In a three-stage planetary gearbox for a mower wheel, this part collects the second stage's torque and drives the third. Zero is its face toward the motor; plus is toward the wheel.

- Second stage: four planets at a radius of 7.5 mm, 90° apart, between -5.7 and -0.2 mm. They turn on hardened 3 mm pins, 7.8 mm long, which this part must hold. The pins are up to 2 µm under size, never over.
- Third stage: four hardened steel planets at the same radius, from 3.2 to 10.2 mm; 17 teeth, module 0.5, 20°, profile shift +0.26. The fixed ring has 48 teeth and the stage must give 5 to 1.
- The ring's tooth tips surround everything at 23.1 mm diameter. The next carrier starts at 10.4 mm.
- 1.0 Nm at the peak, 165 rpm, in grease.
- No bearing is available.
- 120,000 a year.

With no bearing to run in, the part floats: its sun finds its centre between four planets, which also helps them share the load. Plate and sun are one sintered piece, so there is no joint to carry 1.0 Nm.

A ratio of 5 to 1 with a 48-tooth ring gives 12 teeth on the sun. It ends at 10.2 mm and covers the planets' full width. Each mesh carries about 1.0 / (4 × 0.0031) = 80 N against hardened steel, so the sun is induction hardened.

The plate stays soft, because the pins are pressed into it. Its holes are reamed to 2.985 mm, which grips even a pin at the bottom of its tolerance, and are chamfered on the side where the pins enter. The plate is 3 mm thick, which leaves 0.2 mm to the planets on both sides. At 22.6 mm across it clears the ring's teeth by 0.25 mm all round.

The part in FreeCAD (millimetres):

```python
"""Second carrier."""

import FreeCAD as App
import Part
from FreeCAD import Vector
from math import acos, cos, degrees, pi, radians, sin, tan

LEAD_IN, LEAD_IN_LAND = 0.3, 0.15
MODULE, PRESSURE_ANGLE, BACKLASH = 0.5, 20, 0.03
SUN_TEETH = 12
RING_TEETH = 48
PLANETS = 4
SUN_SHIFT = 0.3
SUN_TIP_D = 7.3
TOOTH_DEPTH = 2.25 * MODULE
ORBIT_R = MODULE * (SUN_TEETH + RING_TEETH) / 4
PLANET_W = (4, 5.5, 7)
PLATE_T = (3.5, 3, 5)
PIN_D = 3
PIN_GRIP = 0.015
PIN_HOLE = PIN_D - PIN_GRIP
CARRIER_D, END_FLOAT = 22.6, 0.2


def polar(r, angle):
    return Vector(r * cos(radians(angle)), r * sin(radians(angle)), 0)


def half_section(points):
    """A closed (radius, z) outline, to be revolved about Z."""
    corners = [Vector(r, 0, z) for r, z in points]
    return Part.Face(Part.makePolygon(corners + corners[:1]))


def lead_in(r, z, side, way):
    """What a lead-in takes off the edge at radius r of the face at z, to be revolved. side: 1 on an outside edge, -1 in a bore;
    way: 1 if the piece lies above that face. It ends in a flat, so that a powder punch has no feather edge."""
    land_r, low_z = r - side * LEAD_IN_LAND, z + way * LEAD_IN
    return half_section([(land_r - side * LEAD_IN, z), (r + side * LEAD_IN, z), (r + side * LEAD_IN, low_z), (land_r, low_z)])


def gear_outline(teeth, shift, thinned, root_r, foot_r, head_r, tip_r):
    """Involute teeth, the first on +X. Each flank is an arc through three points of the involute, from foot_r to head_r;
    one arc through root_r joins two feet, and one through tip_r two heads."""
    pitch_r, pressure, step = MODULE * teeth / 2, radians(PRESSURE_ANGLE), 360 / teeth
    thickness = MODULE * (pi / 2 + 2 * shift * tan(pressure)) - thinned

    def flank(r, middle, side):
        roll = acos(min(base_radius(teeth) / r, 1))
        return polar(r, middle + side * degrees(thickness / (2 * pitch_r) + tan(pressure) - pressure - tan(roll) + roll))

    mid_r = (foot_r + head_r) / 2
    edges = []
    for middle in (k * step for k in range(teeth)):
        for points in (
            [flank(r, middle, -1) for r in (foot_r, mid_r, head_r)],
            [flank(head_r, middle, -1), polar(tip_r, middle), flank(head_r, middle, 1)],
            [flank(r, middle, 1) for r in (head_r, mid_r, foot_r)],
            [flank(foot_r, middle, 1), polar(root_r, middle + step / 2), flank(foot_r, middle + step, -1)],
        ):
            edges.append(Part.Arc(*points).toShape())
    return Part.Face(Part.Wire(edges))


def base_radius(teeth):
    return MODULE * teeth / 2 * cos(radians(PRESSURE_ANGLE))


def spur_outline(teeth, shift, tip_d):
    """Below the base circle, each gap is one full radius."""
    return gear_outline(teeth, shift, BACKLASH, tip_d / 2 - TOOTH_DEPTH, base_radius(teeth), tip_d / 2, tip_d / 2)


def sun_outline():
    return spur_outline(SUN_TEETH, SUN_SHIFT, SUN_TIP_D)


def carrier_plate(stage):
    """The pins are pressed in from z = 0."""
    plate = Part.makeCylinder(CARRIER_D / 2, PLATE_T[stage])
    for z, way in ((0, 1), (PLATE_T[stage], -1)):
        plate = plate.cut(lead_in(CARRIER_D / 2, z, 1, way).revolve(Vector(0, 0, 0), Vector(0, 0, 1), 360))
    for k in range(PLANETS):
        center = polar(ORBIT_R, k * 360 / PLANETS)
        plate = plate.cut(Part.makeCylinder(PIN_HOLE / 2, PLATE_T[stage], center))
        plate = plate.cut(Part.makeCone(PIN_HOLE / 2 + LEAD_IN, PIN_HOLE / 2, LEAD_IN, center))
    return plate


stage = 1

height = PLATE_T[stage] + END_FLOAT + PLANET_W[stage + 1]
sun = sun_outline().extrude(Vector(0, 0, height))
sun = sun.cut(lead_in(SUN_TIP_D / 2, height, 1, -1).revolve(Vector(0, 0, 0), Vector(0, 0, 1), 360))
carrier = carrier_plate(stage).fuse(sun).removeSplitter()

result = carrier
Part.show(result)
```
